The wire stand of a measuring tool swings on this pin.

- It passes through two flat steel legs, whose outer faces are 38.4 mm apart, and through two plastic cheeks just inside them. All the holes are 4.1 mm.
- The legs swing through 150 degrees, by hand, a few times a day.
- A tension spring, off to one side, loads the nearer leg's hole with up to 72 N.
- On that side the spring's coils sweep across the end of the pin, 3.3 mm outside the leg.
- The feet are 258 mm from the pin and may rock by no more than 3 mm either way.
- It must stay in under vibration, yet come out for repair.
- Rain and mud.
- Quantity: 20,000 a year.

Strength is no issue: 72 N across a 3.95 mm shank is 6 MPa. What matters is the fit and the ends.

At 3.95 mm in 4.1 mm holes the stand turns freely even when plated or dirty. If both legs and cheeks use up their 0.15 mm over the 36.6 mm between the legs, the feet rock by about 0.3 x 258 / 36.6 = 2 mm either way, which is allowed.

The spring sweeps past one end with 3.3 mm to spare. A domed head 3.2 mm high would nearly touch it, so the head goes on the far side. The near end has a groove 3.2 mm across for a standard retaining clip, just outside the leg, and stops 2.6 mm beyond the leg.

Cold heading in low-carbon steel makes head and shank without waste. The groove is rolled, and nickel plating covers the whole pin.

The part in FreeCAD (millimetres):

```python
"""Pivot pin."""

import FreeCAD as App
import Part
from FreeCAD import Vector

WIRE = 4.5
LEG_X = 18.3
PIN_D = 4
FLAT_T = 0.4 * WIRE

PIN_SEAT = LEG_X + FLAT_T / 2
PIN_CLIP = (3.2, 7, 0.6)  # DIN 6799
PIN_GROOVE = (2 * PIN_SEAT + 0.05, PIN_CLIP[2] + 0.05, PIN_CLIP[0])
PIVOT_PIN = (41, PIN_D - 0.05, 6.5, 3.2)


def pin_outline(length, d, head, high):
    return [(0, -length), (d / 2 - 0.4, -length), (d / 2, 0.4 - length), (d / 2, 0),
            (head / 2, 0), (head / 2, 0.4 * high), (0.4 * head, 0.78 * high), (0.22 * head, high), (0, high)]


points = [Vector(x, 0, z) for x, z in pin_outline(*PIVOT_PIN)]
profile = Part.Face(Part.makePolygon(points + points[:1]))
pin = profile.revolve(Vector(0, 0, 0), Vector(0, 0, 1), 360)

at, w, d = PIN_GROOVE
base = Vector(0, 0, -at - w)
groove = Part.makeCylinder(PIN_D, w, base).cut(Part.makeCylinder(d / 2, w, base))

result = pin.cut(groove)
Part.show(result)
```
